A grapple turns endlessly on a fixed spindle that brings in two oil lines. This part turns with the grapple and shares each line among five hoses. Datum: the grapple's top face, on the spindle's axis.

- Top face: 35.5 mm disc, 16 mm centre hole, five M1.6 threads at 14.8 mm radius.
- Spindle: 7.96 mm down to +1.65, then 5.96 mm to -7. Oil leaves it at +14.3 and +6.8. Its collar starts at +18 and floats 0.15 mm.
- A flanged bearing bush, 9.03 mm outside and 7.5 mm long, goes in from below and stops at -6.
- Seals: O-rings, 8 x 1 mm.
- Ten hose fittings, 4.5 mm square, on M3 hollow bolts with 3 mm of grip.
- 20 bar, 30 at most. 10 N sideways acts 132 mm below the datum.
- Outdoors. 200 a year.

Nearly every surface that matters is round about one axis, so I turn it from 6061-T6, which cuts fast and anodises against the wet. The bore, bush seat and grooves are cut in one holding to keep them true.

Three O-ring grooves, at 16.2, 9.1 and 4.5 mm, squeeze the rings by 15 percent and separate the two lines. The plain 8 mm bore between the upper two is also the upper bearing.

Each line has a ring groove that feeds five M3 ports, 72 degrees apart. The two tiers are staggered by 36 degrees to make room for the fittings. Each port's 1 mm oil way sits 0.7 mm below the port's middle, so it enters the ring groove and misses the seal above. Milled flats seat the fittings' washers.

At 17.7 mm tall it stays clear of the collar. A 15.8 mm pilot centres it, and five screws hold its flange.

CAD program (CadQuery, mm):

```python
"""Distributor."""

import cadquery as cq

PIN_PLAY = 0.04  # comes off the spindle's diameter
LEAD = 0.3  # lead-in chamfer
EDGE = 0.15  # broken edge of small turned pieces
PITCH = {1.6: 0.35, 2.5: 0.45, 3: 0.5, 3.5: 0.35, 4: 0.5, 8: 0.5}  # M3.5, M4 and M8 are fine threads
SCREW = 1.6
SCREW_CLEAR = SCREW + 0.2
TINES = 5
STEP = 360 / TINES
CORD = 1
SQUEEZE = 0.15
GROOVE = 1.3
GLAND = CORD * (1 - SQUEEZE)
PORT = 3
PORT_TAP = 3.8
PORT_DRILL = 4.55
FLANGE_D, FLANGE_T, FLANGE_SCREW_R = 34.5, 1.7, 14.8
SLEEVE_D, BAND_D, SLEEVE_H, PORT_R, PORT_FLAT = 20.8, 22, 17.7, 10, 6.35
OPEN_TIER, SHUT_TIER = 7.8, 15.3
OIL_WAY, WAY_DROP = 1, 0.7  # from each port into the bore, under the port's middle
WAY_GROOVE, WAY_GROOVE_D = 1.1, 9  # the five oil ways of a tier end in a ring groove, clear of the spindle
PILOT_D, PILOT_L = 16, 6  # the top face's centre hole, and how far the pilot reaches down through it
SWIVEL_D, SLEEVE_SEALS, MOUTH_D = 8, (16.2, 9.1, 4.5), 8.1
SWIVEL_BUSH_D = 9
SWIVEL_SEAT = 8.4


def core(thread):
    """The stock drill for a tap."""
    return round(thread - PITCH[thread] + 0.001, 2 if thread <= 3 else 1)


BAND_Z = SHUT_TIER - PORT_FLAT / 2
SLEEVE_PORTS = [(k * STEP, SHUT_TIER) for k in range(TINES)] + [((k - 0.5) * STEP, OPEN_TIER) for k in range(TINES)]
SLEEVE_TOP = [(BAND_D / 2 - LEAD, SLEEVE_H), (BAND_D / 2, SLEEVE_H - LEAD), (BAND_D / 2, BAND_Z), (SLEEVE_D / 2, BAND_Z - 1),
              (SLEEVE_D / 2, FLANGE_T), (FLANGE_D / 2 - EDGE, FLANGE_T), (FLANGE_D / 2, FLANGE_T - EDGE)]
SLEEVE_FOOT = [(PILOT_D / 2 - 0.1 - LEAD, -PILOT_L), (PILOT_D / 2 - 0.1, LEAD - PILOT_L), (PILOT_D / 2 - 0.1, 0), (FLANGE_D / 2, 0)]
SEAT_END = SWIVEL_SEAT - PILOT_L
SLEEVE_INSIDE = [(MOUTH_D / 2 + LEAD, SLEEVE_H), (MOUTH_D / 2, SLEEVE_H - LEAD), (MOUTH_D / 2, SLEEVE_SEALS[0]), (SWIVEL_D / 2, SLEEVE_SEALS[0]),
                 (SWIVEL_D / 2, SEAT_END), (SWIVEL_BUSH_D / 2, SEAT_END), (SWIVEL_BUSH_D / 2, LEAD - PILOT_L), (SWIVEL_BUSH_D / 2 + LEAD, -PILOT_L)]
SPINDLE_R = (SWIVEL_D - PIN_PLAY) / 2
SLEEVE_GROOVES = [*((z, GROOVE, SPINDLE_R + GLAND) for z in SLEEVE_SEALS), *((z - WAY_DROP, WAY_GROOVE, WAY_GROOVE_D / 2) for z in (SHUT_TIER, OPEN_TIER))]

sleeve = (
    cq.Workplane("XZ")
    .polyline(SLEEVE_TOP + SLEEVE_FOOT[::-1] + SLEEVE_INSIDE[::-1])
    .close()
    .revolve(360, (0, 0, 0), (0, 1, 0))
)
for z, width, radius in SLEEVE_GROOVES:
    sleeve = sleeve.cut(cq.Workplane("XY", origin=(0, 0, z - width / 2)).circle(radius).extrude(width))

screw_holes = cq.Workplane("XY").polarArray(FLANGE_SCREW_R, 0, 360, TINES).circle(SCREW_CLEAR / 2).extrude(FLANGE_T)
sleeve = sleeve.cut(screw_holes)

# flat, thread, core hole and oil way of one port
port_room = (
    cq.Workplane("YZ", origin=(PORT_R, 0, 0))
    .rect(BAND_D / 2, PORT_FLAT)
    .extrude(2)
    .moveTo(0, 0)
    .circle(PORT / 2)
    .extrude(-PORT_TAP)
    .moveTo(0, 0)
    .circle(core(PORT) / 2)
    .extrude(-PORT_DRILL)
    .moveTo(0, -WAY_DROP)
    .circle(OIL_WAY / 2)
    .extrude(-(PORT_R - 2))
)
for angle, z in SLEEVE_PORTS:
    sleeve = sleeve.cut(port_room.translate((0, 0, z)).rotate((0, 0, 0), (0, 0, 1), angle))

result = sleeve
```
